Six tool holders hang in plastic forks along the top of a stand, where a robot picks them up. This part carries the forks. The datum is the middle of its length.

- Forks 64 mm wide, at ±65, ±195 and ±325 mm; each is held by two M6 screws, 32 mm apart, from above, and can be replaced when worn.
- Two welded uprights, 80 mm square, below at ±166 mm.
- Each fork lets its tool go at about 60 N; tool and holder weigh about 1.1 kg.
- The stand is coated after welding.
- 300 a year.

The outer forks end 357 mm from the middle, so a beam of 730 mm supports them fully with 8 mm to spare at each end. The loads are small. What matters is a straight, flat top and a good joint to the uprights, so I take square tube of 80 × 80 × 6 mm in S235, as wide as the uprights.

The 6 mm wall is thick enough to be tapped directly. Twelve M6 holes through the top wall, 16 mm either side of each fork's centre, hold the forks without loose nuts inside the tube, and a worn fork is changed from above.

The tube is sawn to length. Its ends stay open, so it needs no vent.

The part in FreeCAD (millimetres):

```python
"""Rack beam."""

import FreeCAD as App
import Part
from FreeCAD import Vector

RACK_TUBE = (80, 6, 12)
RACK_BEAM_L = 730
TOOL_PITCH = 130
TOOL_X = [TOOL_PITCH * (k - 2.5) for k in range(6)]
FORK_HOLES = [-16, 16]
BEAM_TAPS = [(x + u, 0) for x in TOOL_X for u in FORK_HOLES]
BEAM_TAP_D = 6


def rounded_bar(side, radius):
    """A square bar along X with rounded long edges."""
    bar = Part.makeBox(RACK_BEAM_L, side, side, Vector(-RACK_BEAM_L / 2, -side / 2, -side / 2))
    return bar.makeFillet(radius, [e for e in bar.Edges if e.BoundBox.XLength > RACK_BEAM_L / 2])


side, wall, radius = RACK_TUBE
beam = rounded_bar(side, radius).cut(rounded_bar(side - 2 * wall, radius - wall))

# The drills start above the top face and end inside the hollow
drills = [Part.makeCylinder(BEAM_TAP_D / 2, wall + 2, Vector(x, y, side / 2 - wall - 1)) for x, y in BEAM_TAPS]
beam = beam.cut(Part.makeCompound(drills))

result = beam
Part.show(result)
```
